Two hydraulic wheel motors sit back to back in a crawler's chassis, each driving a track outboard of its plate. The tracks' pull tries to twist both motors forward. Design the tie that joins their flanges; each machine has two, so 120 a year.

The flanges' inner faces are 284 mm apart, each 142 from the machine's mid-plane. The ties lie level with the motor axis, 62.5 in front of it and 62.5 behind. At each end an M12 screw comes through the flange and reaches 21 mm past its face. The motor bodies have a radius of 50 about their axis. At peak each track pulls 5.8 kN, 87 mm outboard of the flange's seat. The place is wet and muddy.

The pull makes a moment of 5.8 kN × 87 mm = 505 N m at each motor. The ties stand 125 apart, so one is stretched and the other pressed with 505 / 0.125 = 4.0 kN.

Round S355 bar, 22 in diameter, sawn to 284, is enough. Around the thread it has 267 mm² left, or 15 MPa, and the M12 screw itself sees 48 MPa. A thicker bar soon meets the motor bodies: their surface is 12.5 from the tie's axis, and the bar takes 11 of that.

Each end is tapped M12, 24 deep, so the screw's 21 mm never reaches the end of the thread. The saw cuts must be square, and the two ties equal in length, because the flanges seat on their ends.

The model, in CadQuery:

```python
"""Motor tie, drawn upright on its own axis: Z points to the machine's right, and z = 0 is the machine's mid-plane."""

import cadquery as cq

COARSE = {12: 1.75}


def tapped(z, m, blind):
    """Tapped hole that starts at height z and runs down, with its thread and drill point."""
    pitch = COARSE[m]
    d = m - pitch
    depth = blind + 1.6 * pitch
    return (
        cq.Workplane("XZ", origin=(0, 0, z))
        .polyline([
            (0, 0),
            (m / 2, 0),
            (m / 2, -blind),
            (d / 2, -blind),
            (d / 2, -depth),
            (0, -depth - 0.3 * d),
        ])
        .close()
        .revolve(360, (0, 0), (0, 1))
    )


CHASSIS_X = 158
TRAVEL_FLANGE = 16
TIE_D, TIE_L = 22, 2 * (CHASSIS_X - TRAVEL_FLANGE)  # two ties between the motors' flanges take the moment of the tracks' pull

hole = tapped(TIE_L / 2, 12, blind=24)

tie = (
    cq.Workplane("XY")
    .circle(TIE_D / 2)
    .extrude(TIE_L / 2, both=True)
    .cut(hole)
    .cut(hole.mirror("XY"))
)

result = tie
```
